- The calf of a life-size show robot: the rear half of a cover round a fixed leg post. It carries nothing but itself and the odd knock.
- Datum: the post's axis; heights are from the floor.
- Post: steel tube, 48.3 mm, smooth, with no holes allowed.
- Front half: meets this one in the plane through the post's axis. It has pilots for 4.2 mm tapping screws at 32 mm each side, height 440.
- Ankle cover: in its upper half up to 88 wide and 50 behind the axis, ends at 375. This piece must hide its end.
- Knee cover: about 101 wide and 50 behind the axis, starts at 498. Its end must be hidden too.
- The cover has to come off with the post standing.
- Indoor use, painted look, 20 a year.

With no holes allowed in the post, the cover has to grip it. A collar 30 mm high and 3.5 mm thick sits round the tube at height 440, joined to the skin by a 3 mm rib. The half stops 0.4 mm short of the middle plane, so the screws close on the post before the halves touch.

The screw heads sit 4.5 mm from that plane, at the bottom of 9 mm tunnels that open at the back. A long screwdriver reaches them with everything in place.

The calf swells to 122 mm wide and 65 behind the axis, so it goes outside both neighbours. At the back it laps the ankle cover by about 44 mm and the knee cover by about 19. Its upper and lower edges slope.

Collar, rib, tunnels and curved 2.5 mm skin come out of the powder bed in one piece. At 20 a year, no mould would pay.

The model, in FreeCAD:

```python
"""Shin rear. x is forward and z up from the floor; the post's axis stands at x = 15, y = 0."""

import math
import FreeCAD as App
import Part
from FreeCAD import Vector

BOTH = (1, -1)
CLEAR, HEAD = 4.7, 9  # thread-forming screw: clearance, room for its head
WALL, SEAM, CLAM_SEAT = 2.5, 0.8, 4.5  # printed armour; the gap between halves that clamp on a post; from their seam to the screws' heads
LEG_X = 15
POST_D = 48.3
POST_TOP = 1020
SHIN = [(310, (66, 17), (41, 51), (-9, 51), (-40, 27)), (360, (74, 18), (43, 55), (-12, 55), (-44, 28)), (480, (90, 21), (50, 61), (-14, 61), (-50, 30)), (570, (92, 22), (54, 59), (-10, 59), (-45, 29))]
LEG_BLEND, SADDLE_Y = (0.16, 0.3, 0.4, 0.4), 32
SADDLE_Z = 440
X, Y, Z = Vector(1, 0, 0), Vector(0, 1, 0), Vector(0, 0, 1)


def rearward(x, y, z, d, length):
    """A cylinder that runs from a point along -x."""
    cylinder = Part.makeCylinder(d / 2, length)
    cylinder.Placement = App.Placement(Vector(x, y, z), App.Rotation(Y, -Z, -X))
    return cylinder


def blended(corners, shares, z):
    """A closed section through corners. shares: the share of each side that a corner takes up."""
    points = [Vector(x, y, z) for x, y in corners]
    arcs = [(p + (points[k - 1] - p) * s, p, p + (points[(k + 1) % len(points)] - p) * s) for k, (p, s) in enumerate(zip(points, shares))]
    edges = []
    for a, b in zip(arcs, [*arcs[1:], arcs[0]]):
        curve = Part.BezierCurve()
        curve.setPoles(list(a))
        edges += [curve.toShape(), Part.LineSegment(a[2], b[0]).toShape()]
    return Part.Wire(edges)


def even(rows, count):
    """Rows of numbers at even steps, on curves that pass through the given ones and never overshoot."""
    steps = [math.hypot(b[0] - a[0], max(abs(v - u) for u, v in zip(a[1:], b[1:]))) for a, b in zip(rows, rows[1:])]
    rates = [[(v - u) / h for u, v in zip(a, b)] for a, b, h in zip(rows, rows[1:], steps)]
    slopes = [rates[0], *([2 * p * q / (p + q) if p * q > 0 else 0 for p, q in zip(a, b)] for a, b in zip(rates, rates[1:])), rates[-1]]
    out = []
    for i in range(count):
        s, k = i * sum(steps) / (count - 1), 0
        while k < len(steps) - 1 and s > steps[k]:
            s, k = s - steps[k], k + 1
        t, h = s / steps[k], steps[k]
        out.append([(1 + 2 * t) * (1 - t) ** 2 * a + t * (1 - t) ** 2 * h * p + t * t * (3 - 2 * t) * b + t * t * (t - 1) * h * q for a, b, p, q in zip(rows[k], rows[k + 1], slopes[k], slopes[k + 1])])
    return out


def inset(corners, by):
    """An anticlockwise outline with every side moved inward."""
    points, out = [Vector(x, y, 0) for x, y in corners], []
    for k, p in enumerate(points):
        a, b = (Z.cross(d.normalize()) for d in (p - points[k - 1], points[(k + 1) % len(points)] - p))
        q = p + (a + b) * (by / (1 + a.dot(b)))
        out.append((q.x, q.y))
    return out


def hull(rows, blend, wall=0, ends=(-1, 1)):
    """A body lofted through rows, the same on both sides of y = 0. With wall: the room inside it, whose ends are moved by ends."""
    flat = even([[z, *(v for corner in corners for v in corner)] for z, *corners in rows], 7)
    wires = []
    for k, (z, *values) in enumerate(flat):
        half = list(zip(values[::2], values[1::2]))
        corners = half + [(x, -y) for x, y in reversed(half)]
        if wall:
            corners = inset(corners, wall)
            z += ends[0] if k == 0 else ends[1] if k == len(flat) - 1 else 0
        wires.append(blended(corners, [*blend, *reversed(blend)], z))
    return Part.makeLoft(wires, True, False, False, 8)


# The room inside, less the saddle that holds the post and the bosses that join the halves
room = hull(SHIN, LEG_BLEND, WALL)
room = room.cut(Part.makeBox(220, 200, 3, Vector(-100, -100, SADDLE_Z - 1.5)))
room = room.cut(Part.makeCylinder((POST_D + 7) / 2, 30, Vector(LEG_X, 0, SADDLE_Z - 15)))
for s in BOTH:
    room = room.cut(rearward(LEG_X + 19, s * SADDLE_Y, SADDLE_Z, HEAD + 3.2, 300))

part = hull(SHIN, LEG_BLEND).cut(room)
part = part.cut(Part.makeCylinder(POST_D / 2, POST_TOP, Vector(LEG_X, 0, 0)))
for s in BOTH:
    part = part.cut(rearward(LEG_X, s * SADDLE_Y, SADDLE_Z, CLEAR, CLAM_SEAT + 1))
    part = part.cut(rearward(LEG_X - CLAM_SEAT, s * SADDLE_Y, SADDLE_Z, HEAD, 200))

# The outline seen from the side
corners = [(-70, 340), (0, 317), (110, 320), (110, 561), (2, 557), (-70, 500)]
points = [Vector(x, -80, z) for x, z in corners]
side = Part.Face(Part.makePolygon(points + points[:1])).extrude(Vector(0, 160, 0))
side = side.makeFillet(10, [e for e in side.Edges if e.BoundBox.YLength > 1])
part = part.common(side)

# The half behind the seam
rear = Part.makeBox(200, 200, 400, Vector(LEG_X - SEAM / 2 - 200, -100, 250))
result = part.common(rear)
Part.show(result)
```
